This wheel is the second reduction in a servo, and it has to turn over two fixed obstacles. Measure heights from the underside of its teeth.

On its own axis a post 4 mm across rises to 3.7 mm. Round that, but 0.6 mm off the axis, stands a hood 7.6 mm across and 1.2 mm high. The wheel is fixed to a steel pinion with 12 teeth of module 0.3, shift +0.35. That pinion rests on the post's top, and its teeth are turned down to 3.9 mm across from 3.7 to 6.25 mm.

The driver is another 12-tooth pinion of the same form at 9.15 mm centres, reduction 49:12, carrying 0.056 N m. The driver's teeth run from -0.4 to 1.8 mm. Above them a gear of 3.15 mm radius turns on the same axis, and from 6.7 mm up a wheel of 7.55 mm radius. The room is greased and sealed. One per servo, 20,000 servos a year.

The teeth must sit low and the joint to the pinion high, with obstacles between, so the wheel is shaped like a stepped hat.

The brim has 49 teeth of module 0.3, 1.4 mm wide. The force is 0.056 N m / 1.8 mm = 31 N, roughly 210 MPa at the root under repeated stalls. I choose case-hardening steel over brass.

The first hollow is 9.2 mm across and 1.6 mm deep. It clears the off-centre hood by 0.2 mm at the side and 0.4 mm above. The second, 4.6 mm across and reaching 4 mm, clears the post by 0.3 mm. Outside, the hat is 11 mm across and passes the neighbouring gear with 0.5 mm to spare. Its walls are 0.9 to 1 mm.

The crown ends at 6.25 mm, below the wheel that sweeps over it. Its bore is broached to the pinion's shortened teeth, 0.01 mm tight a side, and grips 2.25 mm of them. The blank is turned from both ends, then hobbed, hardened and plated.

The model, in CadQuery:

```python
"""Wheel 2."""

import math
import cadquery as cq

STAGES = [
    (0.3, 10, 47),  # module, pinion's teeth, wheel's teeth; this wheel is in the second row
    (0.3, 12, 49),
    (0.3, 12, 49),
    (0.4, 13, 42),
]
SHIFT = 0.35  # plus on pinions, minus on wheels
THINNING = [0.03, 0.022, 0.014, 0.014]  # off each tooth of a stage: its centres may close by 0.08, 0.06, 0.04 and 0.04, and by the pins' play too
SPLINE_PRESS = 0.01  # a side, of a wheel on its pinion's stubbed teeth
GEAR_GAP = 0.4
WHEEL_1_Z = 1.3
WHEEL_1_W = 1.2
WHEEL_2_W = 1.4
WHEEL_2_Z = WHEEL_1_Z + WHEEL_1_W + GEAR_GAP
PINION_2_Z, PINION_2_STUB = 6.6, 2.55
STUB_D = {1: 3.9, 2: 3.9, 3: 5.5}
HAT_D, HAT_H = 11, 2.6  # wheel 2 stands over the hood
HAT_ROOM_D, HAT_ROOM_H = 9.2, 1.6
CROWN_D = 6.6  # and over the post
CROWN_H = PINION_2_Z + PINION_2_STUB - WHEEL_2_Z
CROWN_ROOM_D, CROWN_ROOM_H = 4.6, 4


def polar(r, degrees):
    return r * math.cos(math.radians(degrees)), r * math.sin(math.radians(degrees))


def tip_d(module, count, shift):
    return module * (count + 2 + 2 * shift)


def flank(stage, count, shift, tip=None, grow=0.0):
    """Radius and half angle of an involute tooth: at the root, at three places on the flank, the last its tip."""
    module = STAGES[stage][0]
    pitch, pressure = module * count / 2, math.radians(20)
    base = pitch * math.cos(pressure)
    root, top = pitch + module * (shift - 1.25) + grow, (tip or tip_d(module, count, shift)) / 2 + grow
    thick = module * (math.pi / 2 + 2 * shift * math.tan(pressure)) - THINNING[stage] + 2 * grow

    def half(r):
        roll = math.acos(min(base / r, 1))
        return math.degrees(thick / (2 * pitch) + math.tan(pressure) - pressure - math.tan(roll) + roll)

    foot = max(root, base)
    return [(r, half(r)) for r in (root, foot, foot + 0.4 * (top - foot), top)]


def stub_flank(gear, grow=0.0):
    return flank(gear, STAGES[gear][1], SHIFT, STUB_D[gear], grow)


def teeth(count, half):
    """A toothed outline from one curved flank, with a tooth on +x."""
    root, top, step = half[0], half[-1], 360 / count
    outline = cq.Workplane("XY").moveTo(*polar(root[0], -root[1]))
    for k in range(count):
        turn = k * step
        _, foot_1, middle_1, top_1 = [polar(r, turn - a) for r, a in half]
        root_2, foot_2, middle_2, top_2 = [polar(r, turn + a) for r, a in half]
        outline = (
            outline.lineTo(*foot_1)
            .threePointArc(middle_1, top_1)
            .threePointArc(polar(top[0], turn), top_2)
            .threePointArc(middle_2, foot_2)
            .lineTo(*root_2)
            .threePointArc(polar(root[0], turn + step / 2), polar(root[0], turn + step - root[1]))
        )
    return outline.close()


def wheel_teeth(stage):
    count = STAGES[stage][2]
    return teeth(count, flank(stage, count, -SHIFT))


def stub_teeth(gear, grow=0.0):
    return teeth(STAGES[gear][1], stub_flank(gear, grow))


def cylinder(d, h):
    return cq.Workplane("XY").circle(d / 2).extrude(h)


result = (
    wheel_teeth(1)
    .extrude(WHEEL_2_W)
    .union(cylinder(HAT_D, HAT_H))
    .union(cylinder(CROWN_D, CROWN_H))
    .cut(cylinder(HAT_ROOM_D, HAT_ROOM_H))
    .cut(cylinder(CROWN_ROOM_D, CROWN_ROOM_H))
    .cut(stub_teeth(2, -SPLINE_PRESS).extrude(CROWN_H))
)
```
